One spring drives a walking toy robot and is wound by hand. Datum: the arbor's axis.

- The arbor is square, 2.4 mm across its flats, with corners rounded to 0.5.
- The outer end must hold on a fixed post, a steel strip 0.5 thick and 7 high, whose middle is 10.8 ahead of the axis and 13 below it.
- Three lugs stand round the spring, their inner faces at a radius of 10.37. Between the motor's plate and its first wheel there are 11 mm.
- In walking, the train stalls at 10 N mm. From full, the spring must turn the arbor at least 6 times above that.
- Winding may take no more than 60 N mm.
- A strong hand may go on turning at the end, with 0.34 N m; neither end may let go.
- The yearly need is 20,000.

Six turns between 60 and 10 N mm call for a long, soft spiral. A strip of 10 × 0.15 mm, 717 long, gives 2π × 206,000 × 10 × 0.15³/12/717 = 5.1 N mm per turn. The 10 N mm stall leaves two turns in it. It closes solid 6.5 turns later, at 43 N mm, and the solid coil is the stop that the hand feels.

The model shows the spring with one turn already in it, 7.5 turns short of solid. It must be coiled one turn more open than drawn, and wound by that turn as it is fitted. Coiled to the model, it would close at 38 N mm and give only 5.5 turns above the stall.

At the full 43 N mm the stress is 6 × 43/(10 × 0.15²) = 1,150 MPa, a task for hard spring strip.

Twelve inner turns lie at a pitch of 0.25 mm and ten outer ones at 0.55, so that all coils are strained about alike and fit inside the lugs.

The inner end is folded round all four flats of the arbor, and the outer end hooks round the post. Both are bent at about four thicknesses. Their hold at 0.34 N m is to be tested.

The model, in FreeCAD:

```python
"""Mainspring, as it lies in the motor with one turn in it; its free shape is one turn more open."""

import FreeCAD as App
import Part
from FreeCAD import Vector
from math import cos, radians, sin

SQUARE = (2.4, 0.5)  # the arbor's wire: across the flats, corner radius; it runs on its corners
SQUARE_ANGLE = 45  # the arbor is drawn standing on a corner
ARBOR_PLAY = 0.05  # of what sits on it
SPRING_W = 10
SPRING_T = 0.15
SPRING_FIRST_R = 1.85
SPRING_ZONES = ((12, 0.25), (10, 0.55))  # turns and pitch, run down: close inside, so that all coils are strained about alike
SPRING_HOOK_R = 0.7
SPRING_HOOK_L = 2.5
LOOP_HALF = (SQUARE[0] + SPRING_T) / 2 + ARBOR_PLAY
LOOP_SIDE = 2 * (LOOP_HALF - SPRING_HOOK_R)
SPRING_RADII = [SPRING_FIRST_R]
for turns, pitch in SPRING_ZONES:
    for _ in range(2 * turns):
        SPRING_RADII.append(SPRING_RADII[-1] + pitch / 2)
SPRING_RADII.pop()
FRAME_T = 0.5
SPACER_W = 7
ANCHOR_Y = -13  # the middle of the post, round which the mainspring hooks
Z = Vector(0, 0, 1)
SIDES = (1, -1)


def radial(radius, angle):
    return Vector(radius * cos(radians(angle)), radius * sin(radians(angle)), 0)


SPRING_TAIL = radial(LOOP_HALF, 180 + SQUARE_ANGLE)
SPRING_HEADING = radial(1, 270 + SQUARE_ANGLE)


def spring_path():
    """The mainspring's middle line from its inner end, which is folded round the arbor's four flats: (length, 0) for a straight, (angle, radius) for a bend."""
    hook_y = ANCHOR_Y - SPACER_W / 2 + ((SPRING_HOOK_R - SPRING_T / 2) ** 2 - (FRAME_T / 2) ** 2) ** 0.5
    return [
        (LOOP_SIDE / 2, 0), *[(90, SPRING_HOOK_R), (LOOP_SIDE, 0)] * 3, (SQUARE_ANGLE, SPRING_HOOK_R),
        *[(180, radius) for radius in SPRING_RADII], (-hook_y, 0), (-180, SPRING_HOOK_R), (SPRING_HOOK_L, 0),
    ]


lines = []
ends = []
for side in SIDES:
    at, heading = SPRING_TAIL + Z.cross(SPRING_HEADING) * (side * SPRING_T / 2), SPRING_HEADING
    ends.append([at])
    edges = []
    for step, radius in spring_path():
        if radius:
            turn = 1 if step > 0 else -1
            centre = at + Z.cross(heading) * (turn * radius - side * SPRING_T / 2)
            middle = centre + App.Rotation(Z, step / 2).multVec(at - centre)
            end = centre + App.Rotation(Z, step).multVec(at - centre)
            edges.append(Part.Arc(at, middle, end).toShape())
            heading = App.Rotation(Z, step).multVec(heading)
        else:
            end = at + heading * step
            edges.append(Part.LineSegment(at, end).toShape())
        at = end
    ends[-1].append(at)
    lines.append(edges)
inner_end, outer_end = [Part.LineSegment(a, b).toShape() for a, b in zip(*ends)]

profile = Part.Face(Part.Wire(lines[0] + [outer_end] + lines[1][::-1] + [inner_end]))
spring = profile.translated(Vector(0, 0, -SPRING_W / 2)).extrude(Vector(0, 0, SPRING_W))

result = spring
Part.show(result)
```
